A toy astronaut needs a control pack on its chest, with breathing hoses that run up toward the collar. It is trim, but it must frame a working lamp.

Measure from the figure's vertical centreline and soles, seen from the front. The ABS torso is a cone of radius 15.65 mm at 10.4 mm up and 13.85 mm at 26 mm. The belt ends at 12 mm and the collar starts at 23.1 mm. The lamp is 5 mm across, 3.3 mm left of centre and 17.6 mm up; its dome ends 19 mm ahead of the centreline. The torso has two 1.6 mm holes, 4.2 mm right of centre, at 15.6 and 19.6 mm.

Children will pick at it: it must stay on at a pull of 50 N. Keep it light, since the toy flies. Quantity: 300,000 a year.

Panel and hoses are one piece, so there is only one thing to place and cement. It is injection moulded in ABS, which bonds well to an ABS torso.

The box is 15.6 x 10.8 mm, which fits between belt and collar. Its face stands 16.6 mm ahead of the centreline, so the lamp's dome shows by 2.4 mm through a 5.2 mm hole. The box is hollowed to a wall of about 1 mm, to save weight and avoid sink marks.

The back follows the torso's cone with 0.05 mm left for cement, right out to the hoses' upper ends. There the torso curves back to about 7.2 mm ahead of the centreline, so the panel is drawn back to 7 mm before the torso's shape is cut away. Cut off flat at 9.4 mm, the outer edges of each hose's two top ribs would stand up to 2.2 mm off the torso, and a child's nail would get under them. Two 1.4 mm pegs enter the torso's holes and set the position while the cement dries. Whether the bond holds 50 N has to be tested.

Each hose is four round-crowned ribs that shrink from 2 to 1.6 mm radius. Their skirts are drafted to the rear, so the hoses leave the mould without slides. Two raised bars balance the lamp on the other side.

The model, in CadQuery:

```python
"""Chest panel."""

from math import cos, radians, sin, tan
import cadquery as cq

LEFT, RIGHT = -1, 1
DRAFT = 1
PLAY = 0.2
CEMENT = 0.05
INSIDE = 8  # length of the pocket and of the hoses' skirts, before the torso's shape is cut away
COLLAR, BELT = (16.2, 25.6, 5), (16.8, 10.4, 3.2)  # radius, level, height
TORSO = ((15.3, 10.4), (13.5, 26))  # radius and level, below and above
SEAM_RISE = 0.35
PEG_D = 1.4
PANEL_W, PANEL_H, PANEL_Z, PANEL_Y, PANEL_R, PANEL_EDGE = 15.6, 10.8, 17.6, -16.6, 2.7, 0.7
PANEL_T, PANEL_BACK, PANEL_PEG_L, PANEL_PEGS = 1, -7, 3.8, ((4.2, 19.6), (4.2, 15.6))  # the back lies far enough in for the top ribs to reach the torso
BAR_L, BAR_H, BAR_X, BAR_PITCH, BAR_RISE = 5.8, 1.4, 3.3, 3.1, 0.5
DIMPLE_R, DIMPLE_DEPTH, DIMPLE_Z = 1, 0.3, 21.2
HOSE = ((7.6, 17.9, 14.9, 2), (9, 19, 14.2, 1.9), (10.1, 20.3, 13.4, 1.8), (10.8, 21.7, 12.6, 1.6))  # each rib: x, z, how far forward, radius
LAMP_X = -3.3
LAMP_D = 5
SLOPE = tan(radians(DRAFT))


def across(y, x=0, z=0):
    """A workplane at depth y, with x to the right and z up; it looks forward."""
    return cq.Workplane("XZ", origin=(x, y, z))


def rounded(w, h, r):
    """A rectangle with round corners."""
    return cq.Sketch().rect(w, h).vertices().fillet(r)


def hoop(r, z, h, wall):
    """The collar or the belt: a round edge between faces that open by 10 degrees."""
    centre, edge, opening = r - h / 2, h / 2 - wall, radians(10)
    x, dz = centre + edge * sin(opening), edge * cos(opening)
    return (
        cq.Workplane("YZ")
        .moveTo(x, z + dz)
        .lineTo(0, z + dz + x * tan(opening))
        .lineTo(0, z - dz - x * tan(opening))
        .lineTo(x, z - dz)
        .threePointArc((r - wall, z), (x, z + dz))
        .close()
        .revolve(360, (0, 0, 0), (0, 1, 0))
    )


def panel_pocket(wall):
    return (
        cq.Workplane("ZX", origin=(0, PANEL_Y + wall, PANEL_Z))
        .placeSketch(rounded(PANEL_H - 2 * wall - 0.3, PANEL_W - 2 * wall - 0.3, PANEL_R - wall))
        .extrude(INSIDE, taper=-DRAFT)
        .faces("<Y")
        .edges()
        .fillet(PANEL_T / 3)
    )


def hose_rib(r):
    """One rib of a hose: a round crown on a drafted skirt."""
    return (
        cq.Workplane("XY")
        .moveTo(0, -r)
        .threePointArc((r * sin(radians(45)), -r * cos(radians(45))), (r, 0))
        .lineTo(r + INSIDE * SLOPE, INSIDE)
        .lineTo(0, INSIDE)
        .close()
        .revolve(360, (0, 0, 0), (0, 1, 0))
    )


def chest(rise):
    """Torso, collar and belt, grown by rise: what the panel lies on."""
    (r0, z0), (r1, z1) = TORSO
    torso = (
        cq.Workplane("YZ")
        .polyline([(0, z0), (r0 + SEAM_RISE + rise, z0), (r1 + SEAM_RISE + rise, z1), (0, z1)])
        .close()
        .revolve(360, (0, 0, 0), (0, 1, 0))
    )
    return torso.union(hoop(*COLLAR, -rise)).union(hoop(*BELT, -rise))


part = (
    across(PANEL_BACK, z=PANEL_Z)
    .placeSketch(rounded(PANEL_W, PANEL_H, PANEL_R))
    .extrude(PANEL_BACK - PANEL_Y, taper=DRAFT)
    .faces("<Y")
    .edges()
    .fillet(PANEL_EDGE)
)
for hand in (LEFT, RIGHT):  # ribbed hoses
    for x, z, forward, r in HOSE:
        part = part.union(hose_rib(r).translate((hand * x, r - forward, z)))

bars = (
    across(PANEL_Y, BAR_X, PANEL_Z)
    .rarray(1, BAR_PITCH, 1, 2)
    .slot2D(BAR_L, BAR_H)
    .extrude(BAR_RISE, taper=20)
)
dimple = cq.Workplane("XY").sphere(DIMPLE_R).translate((0, PANEL_Y - DIMPLE_R + DIMPLE_DEPTH, DIMPLE_Z))
behind = across(PANEL_BACK, z=PANEL_Z).rect(60, 60).extrude(-20)
lamp = across(0, LAMP_X, PANEL_Z).circle((LAMP_D + PLAY) / 2).extrude(1 - PANEL_Y)

part = (
    part.union(bars)
    .cut(dimple)
    .cut(behind)
    .cut(panel_pocket(PANEL_T))
    .cut(chest(CEMENT))
    .cut(lamp)
)
for x, z in PANEL_PEGS:
    peg = cq.Solid.makeCone(
        PEG_D / 2,
        (PEG_D - 0.1) / 2,
        PANEL_PEG_L - PANEL_T / 2,
        cq.Vector(x, PANEL_Y + PANEL_T / 2, z),
        cq.Vector(0, 1, 0),
    )
    part = part.union(cq.Workplane(obj=peg))

result = part
```
